A motor's front ball bearing fixes the shaft endways, and something has to keep its outer ring in its seat.
- Bearing: outside 62, inner ring 40.3 across and turning; only the outer ring may be touched.
- The bearing's width is 15.88 to 16.00 and its seat 15.8 deep, so it stands slightly proud of the hub round it.
- Hub face: 76 across, with three M3 threads evenly spaced on a 68 circle.
- Load: at most the 6 kg rotor, about 60 N, when the motor stands with its shaft up.
- Windings surround the hub from radius 40 outward; the rotor's first wide step is 12 mm behind the bearing.
- Warm, dry interior. 1,500 needed a year.

A flat ring does this job. It is laser cut from 3 mm S235 sheet, tumbled to take off the burr and zinc plated, with no tool to pay for.

The 55 mm bore covers 3.5 mm of the outer ring all round and stays well clear of the inner one. The outside matches the 76 mm hub, which keeps it 2 mm from the windings and leaves 2.3 mm of metal outside each 3.4 mm screw hole.

The ring rests on the bearing, not on the hub. Even the narrowest bearing stands 0.08 mm proud, so the three screws always clamp it. Three millimetres of steel is stiff enough to pass that clamping on between the screws, and 60 N is little for three M3. With the screw heads it stands 6 mm high, half the room there is.

CAD program (build123d, mm):

```python
"""Bearing retainer."""

import math
from build123d import *

CLEARANCE = {2.5: 2.9, 3: 3.4, 4: 4.5, 6: 6.6}
FRONT_HUB_D = 76
RETAINER_CIRCLE = 68
RETAINER_ANGLE = 30
RETAINER_THREAD = 3
RETAINER_D = FRONT_HUB_D
RETAINER_BORE = 55
RETAINER_T = 3


def polar(r, angle):
    return (r * math.cos(math.radians(angle)), r * math.sin(math.radians(angle)))


def circle_of(count, r, start=0):
    return [polar(r, start + 360 * k / count) for k in range(count)]


RETAINER_HOLES = circle_of(3, RETAINER_CIRCLE / 2, RETAINER_ANGLE)

with BuildPart() as retainer:
    with BuildSketch():
        Circle(RETAINER_D / 2)
        Circle(RETAINER_BORE / 2, mode=Mode.SUBTRACT)
        with Locations(*RETAINER_HOLES):
            Circle(CLEARANCE[RETAINER_THREAD] / 2, mode=Mode.SUBTRACT)
    extrude(amount=RETAINER_T)

result = retainer.part
```
